The mud-stirring rotor of a paddy raft is a row of hollow segments, 45 mm outside and 39 mm inside, on a 15 mm square tube; this part closes each end and holds the row on. Measured inward from the tube's end, an M4 screw crosses the tube at 7 mm, its 7 mm head resting on the tube's flat, and the row begins at 14 mm, with either a sponge ring or a segment whose lug, 4 mm wide and 2 mm high, stands 9.5 mm off the axis on the side away from the screw's head. Outside the tube's end, a fixed round of 35 mm starts 1 to 3 mm away, and at one end a flat bracket lies 11 mm away. Grounding pushes the row endwise with about 40 N, in muddy water; 2000 parts are needed a year, and the row must come apart for washing.

No extra fastener is needed if the screw that crosses the tube also holds the cap. Its head sits in a 7.5 mm hole in the cap's side, so the 40 N of end push bears on the head, and removing one screw frees the cap.

The cap is moulded in glass-filled polypropylene, which takes up hardly any water. The hole is drilled afterwards, which saves a slide in the mould.

A square bore, 0.3 mm wider than the tube, keeps the cap from turning. Round it the body is hollow, with walls of about 3 mm that cool evenly, and open toward the segments. A notch accepts the lug.

On the outer side an 8 mm skirt overlaps the fixed round by 5 to 7 mm, with about 2 mm of gap. It keeps straw and coarse mud from winding in at the shaft, and stays 3 mm clear of the bracket.

The model, in CadQuery:

```python
"""Screw cap."""

import math
import cadquery as cq

DRAFT = 1
FINE_DRAFT = 0.6
WALL_FILLET = 1.5
HUB_D = 45
HUB_BORE = 39
HUB_WALL = 2.5
TUBE_W = 15
TUBE_PLAY = 0.3
TUBE_LEAD_IN = 0.6
KEY_W, KEY_T, KEY_H, KEY_PLAY = 4, 1.5, 2, 0.3  # a lug and a notch, so that segments close up only where their flights meet
CAP_L, CAP_SKIRT, CROSS_AT, CAP_HOLE = 14, 8, 7, 7.5  # an M4 screw across each end of the tube; its head holds the cap


def tan(degrees):
    return math.tan(math.radians(degrees))


def tapered(length, width, z0, z1, draft=DRAFT):
    """A rectangle carried from z0 to z1, narrowing by the draft."""
    narrowing = 2 * abs(z1 - z0) * tan(draft)
    return (
        cq.Workplane("XY", origin=(0, 0, z0))
        .rect(length, width)
        .workplane(offset=z1 - z0)
        .rect(length - narrowing, width - narrowing)
        .loft(ruled=True)
    )


def turned(profile):
    """A solid of revolution about z from points (radius, z)."""
    return cq.Workplane("XZ").polyline(profile).close().revolve(360, (0, 0, 0), (0, 1, 0))


def peg(d, z0, z1, draft=DRAFT):
    """A boss or core pin of diameter d at z1, which widens toward its root at z0."""
    return turned([(0, z0), (d / 2 + abs(z1 - z0) * tan(draft), z0), (d / 2, z1), (0, z1)])


def hub_pocket(floor, mouth):
    """The room between a hub's shell and its square sleeve."""
    side = TUBE_W + 2 * HUB_WALL + 1.4
    sleeve = (
        cq.Workplane("XY", origin=(0, 0, floor))
        .placeSketch(cq.Sketch().rect(side, side).vertices().fillet(3))
        .extrude(mouth - floor, taper=FINE_DRAFT)
    )
    return (
        peg(HUB_BORE - 0.4, mouth, floor, FINE_DRAFT)
        .cut(sleeve)
        .faces("<Z")
        .edges()
        .fillet(WALL_FILLET)
    )


def square_bore(waist, mouth):
    """The bore for the tube, with a lead-in at its mouth."""
    w, throat = TUBE_W + TUBE_PLAY, mouth - TUBE_LEAD_IN
    wide = w + 2 * (throat - waist) * tan(FINE_DRAFT)
    return tapered(w, w, waist, throat, -FINE_DRAFT).union(tapered(wide, wide, throat, mouth, -45))


def hub_notch(end):
    """The notch in the end of a square sleeve for the lug."""
    t, w, h = KEY_T + 2 * HUB_WALL, KEY_W + 2 * KEY_PLAY, KEY_H + KEY_PLAY
    return tapered(t, w, end, end - h, 3).translate((-TUBE_W / 2 - 2, 0, 0))


def cap_moulding():
    r = HUB_D / 2
    return (
        turned([
            (0, 0),
            (HUB_BORE / 2, 0),
            (HUB_BORE / 2 + CAP_SKIRT * tan(DRAFT), -CAP_SKIRT),
            (r - CAP_SKIRT * tan(DRAFT), -CAP_SKIRT),
            (r, 0),
            (r - CAP_L * tan(DRAFT), CAP_L),
            (0, CAP_L),
        ])
        .faces("|Z")
        .faces(">Z[1]")
        .edges()
        .fillet(WALL_FILLET)
        .cut(hub_pocket(HUB_WALL, CAP_L))
        .cut(square_bore(0, CAP_L))
        .cut(hub_notch(CAP_L))
    )


cross_hole = cq.Workplane("YZ", origin=(0, 0, CROSS_AT)).circle(CAP_HOLE / 2).extrude(HUB_D)

result = cap_moulding().cut(cross_hole)
```
